A mop's refill sponge is glued to two of these pieces, and each fixes one half of it to a carrier without tools. Distances run outward from the carrier's hinge. The carrier's deck is 2.5 mm thick, with a recess under it 47.4 mm wide and 2.2 mm deep that ends at 121.7 mm. Two keyholes, centred at 31 and 83 mm, are 13.6 mm wide in the middle and 19.6 mm wide at both ends, which are 6.1 mm long and lie 6 mm from centre. A window of 6.4 x 12.6 mm lies at 110 mm, crossed by a slot 4.1 mm wide and 18.4 mm long. The piece enters 6 mm off centre, from either side, slides home and must lock there against 30 N of floor drag. A thumb should free it with under 10 N. It lives in water; 400,000 are needed a year, besides refills.

The piece must take glue and also spring, so I mould it in ABS, 2.5 mm thick and 102 mm long. It stops 6.3 mm short of the recess's end, which leaves room for the slide.

Four hooks rise through the keyholes, and their 3 mm toes lie over the deck with 0.2 mm of play. A window under each toe lets the core form it, so the mould needs no slides.

The latch is a tongue 12 mm wide and 1.7 mm thick, cut free by two slits. Its block rises 1.2 mm into the carrier's window, and its square shoulders take the drag on both sides of the slot: 30 / ((11.6 − 4.1) × 1.2) = 3.3 N/mm². A button on it stands 1.5 mm above the deck. Pressed 21 mm from the root, it needs 3 × 2,300 × 4.9 × 1.2 / 21³ = 4.4 N to sink 1.2 mm. But the tongue tilts, and the block's end nearer the hinge, 18 mm from the root, sinks only 0.79 times as far. To slide the piece towards the hinge, the thumb must therefore press 1.2 / 0.79 = 1.5 mm, with 4.4 / 0.79 = 5.6 N. That is still under 10 N, but it brings the button flush with the deck, with nothing to spare. The tongue's underside is 0.8 mm higher than the plate's, which keeps the glue off it. The tongue's tip, 5.4 mm beyond the button, goes down 2.1 mm and so sinks 1.3 mm into the sponge, which must therefore be wet and soft.

The model, in CadQuery:

```python
"""Backing plate."""

import cadquery as cq

DRAFT = 1
SHUT_DRAFT = 3
WALL = 2.5
PLAY = 0.3
SPONGE_H = 35
HINGE_Z = 43
KNUCKLE_R = 5.5
WING_L = 123.5
WING_W = 51
RIM = 1.8
SPONGE_TOP, DECK = SPONGE_H - HINGE_Z, WALL - KNUCKLE_R
LUG_X = 57
PLATE_FROM, SHIFT, HOOKS = 13, 6, (LUG_X - 26, LUG_X + 26)  # the refill slides home by SHIFT, from either end
HOOK_L, HOOK_Y, TOE, HOOK_PLAY = 5.5, 6.5, 3, 0.2
TONGUE_FROM, TONGUE_W, TONGUE_T, TONGUE_SLIT = 89, 12, 1.7, 1.5  # the refill's latch
BUTTON_X, BUTTON_L, BUTTON_W, BUTTON_H, BARB = 110, 6, 3.5, 4, 1.2
PLATE_TO = WING_L - RIM - PLAY - SHIFT
SIDES = (1, -1)


def pad(x, y, z, length, width, height, taper=DRAFT):
    """A drafted bar that stands at (x, y, z)."""
    return cq.Workplane("XY", origin=(x, y, z)).rect(length, width).extrude(height, taper=taper)


def plate_hollows():
    """The windows through which the core forms the hooks' toes, and the gap that keeps the glue off the latch tongue."""
    windows = [pad(x, side * (HOOK_Y + TOE / 2 + 0.25), SPONGE_TOP, HOOK_L + 1.5, TOE + 1, DECK - SPONGE_TOP + HOOK_PLAY, SHUT_DRAFT) for x in HOOKS for side in SIDES]
    return windows + [pad((TONGUE_FROM + WING_L) / 2, 0, SPONGE_TOP, WING_L - TONGUE_FROM, TONGUE_W + TONGUE_SLIT, WALL - TONGUE_T, 0)]


top = -KNUCKLE_R
plate = (
    cq.Workplane("XY", origin=((PLATE_FROM + PLATE_TO) / 2, 0, SPONGE_TOP))
    .box(PLATE_TO - PLATE_FROM, WING_W - 2 * (RIM + PLAY), top - SPONGE_TOP, centered=(True, True, False))
    .edges("|Z")
    .fillet(2)
)
slits = (
    cq.Workplane("XY", origin=(TONGUE_FROM + PLATE_TO / 2, 0, SPONGE_TOP))
    .pushPoints([(0, side * (TONGUE_W + TONGUE_SLIT) / 2) for side in SIDES])
    .slot2D(PLATE_TO, TONGUE_SLIT)
    .extrude(top - SPONGE_TOP)
)
plate = plate.cut(slits)
for x in HOOKS:
    for side in SIDES:
        plate = plate.union(pad(x, side * (HOOK_Y + (TOE - WALL) / 2), top, HOOK_L, WALL + TOE, 2 * WALL))
for hollow in plate_hollows():
    plate = plate.cut(hollow)
plate = plate.union(pad(BUTTON_X, 0, top, BUTTON_L, TONGUE_W - 0.4, BARB))  # square shoulders lock in the wing's window
plate = plate.union(pad(BUTTON_X, 0, top, BUTTON_L - 0.4, BUTTON_W, BUTTON_H))  # until a thumb presses this button

result = plate
```
